To let a 34.9 mm bicycle clamp grip a 31.8 mm seat tube, each clamp half gets one of these liners, 200,000 a year in all. With the tube's axis at mid-height as datum, each half begins 1.5 to 2 mm from the axis, and at its crown both rims have a land 5 mm wide, 5.3 mm from mid-height, with a 3 mm wide notch behind it that starts 18.7 mm from the axis and is 0.45 mm deeper. The liner must stay in the open clamp, come out by hand for the larger tube, and bear 10 kN of squeeze per half in rain and road salt.

The thickness follows from the tubes: (34.9 − 31.8) / 2 = 1.55 mm. I mould it in PA6, which springs enough to clip in. The mould opens across the tube's axis, and the rims have 1° of draft.

One lip, 3.6 mm wide, reaches over each rim. Slits 1 mm wide on both sides let it flex. Its barb goes 0.3 mm under the land's edge into the notch, and the barb's back is at 45°, so a pull by hand releases it. Once the tube is in, the liner cannot leave. The ends stop 2.2 mm from the axis, so the two liners never meet and take up the squeeze. Two windows flank the lips, about 6.5 mm square in the wall, as their 7.4 mm cores taper by 3° a side. They leave about 240 mm² of projected face under the clamp, so 10 kN makes about 42 MPa. The layer is thin and trapped between metal, but its creep has to be tested.

The model, in FreeCAD:

```python
"""Shim."""

import math

import FreeCAD as App
import Part
from FreeCAD import Vector

TUBE_D = 34.9  # standard oversize seat tube
SMALL_TUBE_D = 31.8  # standard seat tube, taken with a shim in each half
BORE_R = TUBE_D / 2
DRAFT = 3
SHIM_H, SHIM_END, SHIM_DRAFT = 12.6, 2.2, 1
WINDOW_X, WINDOW_W, WINDOW_H = 8.7, 7.4, 7.4  # one on each side of the lips
LIP_W, LIP_Z, LIP_T, LIP_END = 3.6, 5.45, 1.5, 20.3  # one over each rim
BARB_W, BARB_H, BARB_Y, SLIT_W, SLIT_L = 1.4, 0.45, 18.7, 1, 5.9  # barbs with 45 degree backs, and slits that let the lips spring


def rounded_rectangle(width, height, r, y, u, v):
    """A wire across Y, with its width along X and its height along Z."""
    arcs = []
    for i, (sx, sz) in enumerate([(1, 1), (-1, 1), (-1, -1), (1, -1)]):
        centre = Vector(u + sx * (width / 2 - r), y, v + sz * (height / 2 - r))
        angles = [math.radians(90 * i + a) for a in (0, 45, 90)]
        arcs.append([centre + Vector(r * math.cos(a), 0, r * math.sin(a)) for a in angles])
    edges = []
    for i, arc in enumerate(arcs):
        edges.append(Part.Arc(*arc).toShape())
        edges.append(Part.LineSegment(arc[2], arcs[(i + 1) % 4][0]).toShape())
    return Part.Wire(edges)


def oblong(width, height, r, y0, y1, u=0, v=0, angle=0):
    """A block with rounded corners along Y, centred on x = u and z = v, narrowing by the draft."""
    outline = rounded_rectangle(width, height, r, y0, u, v)
    if angle == 0:
        return Part.Face(outline).extrude(Vector(0, y1 - y0, 0))
    inset = (y1 - y0) * math.tan(math.radians(angle))
    end = rounded_rectangle(width - 2 * inset, height - 2 * inset, r - inset, y1, u, v)
    return Part.makeLoft([outline, end], True, True)


def barb_prism(points, way):
    """A prism as wide as a barb, from (y, z) points, with z turned to the given side."""
    corners = [Vector(-BARB_W / 2, y, way * z) for y, z in points]
    return Part.Face(Part.makePolygon(corners + corners[:1])).extrude(Vector(BARB_W, 0, 0))


def shim_core():
    """The tube's place, the two windows, the slot in front of each barb and the slits beside each lip."""
    core = Part.makeCylinder(SMALL_TUBE_D / 2, 40, Vector(0, 0, -20))
    cuts = []
    for way in (1, -1):
        cuts.append(oblong(WINDOW_W, WINDOW_H, 1, 5, BORE_R, u=way * WINDOW_X, angle=DRAFT))
    for way in (1, -1):
        slot = [(10, LIP_Z + 0.1), (BARB_Y - 0.1, LIP_Z + 0.1), (BARB_Y + BARB_H, LIP_Z - BARB_H), (BARB_Y + BARB_H, LIP_Z - 1), (10, LIP_Z - 1)]
        cuts.append(barb_prism(slot, way))
        for side in (1, -1):
            cuts.append(
                oblong(
                    SLIT_W, SLIT_L, 0.45, BORE_R - 5, BORE_R,
                    u=side * (LIP_W + SLIT_W) / 2,
                    v=way * (LIP_Z + LIP_T - SLIT_L / 2),
                )
            )
    return core.multiFuse(cuts)


shim = Part.makeCylinder(BORE_R, 2 * SHIM_H, Vector(0, 0, -SHIM_H))
shim = shim.common(oblong(2 * TUBE_D, SHIM_H, 1, SHIM_END, BORE_R + 1, angle=SHIM_DRAFT))
for way in (1, -1):
    lip_v = way * (LIP_Z + LIP_T / 2)
    shim = shim.fuse(oblong(LIP_W, LIP_T, 0.4, BORE_R - 3, BORE_R, v=lip_v))
    shim = shim.fuse(oblong(LIP_W, LIP_T, 0.4, BORE_R, LIP_END, v=lip_v, angle=SHIM_DRAFT))
    barb = [(BARB_Y - 0.1, LIP_Z + 0.1), (BARB_Y + BARB_H, LIP_Z - BARB_H), (BARB_Y + BARB_H + 0.2, LIP_Z - BARB_H), (LIP_END, LIP_Z + 0.1)]
    shim = shim.fuse(barb_prism(barb, way))

result = shim.cut(shim_core()).removeSplitter()
Part.show(result)
```
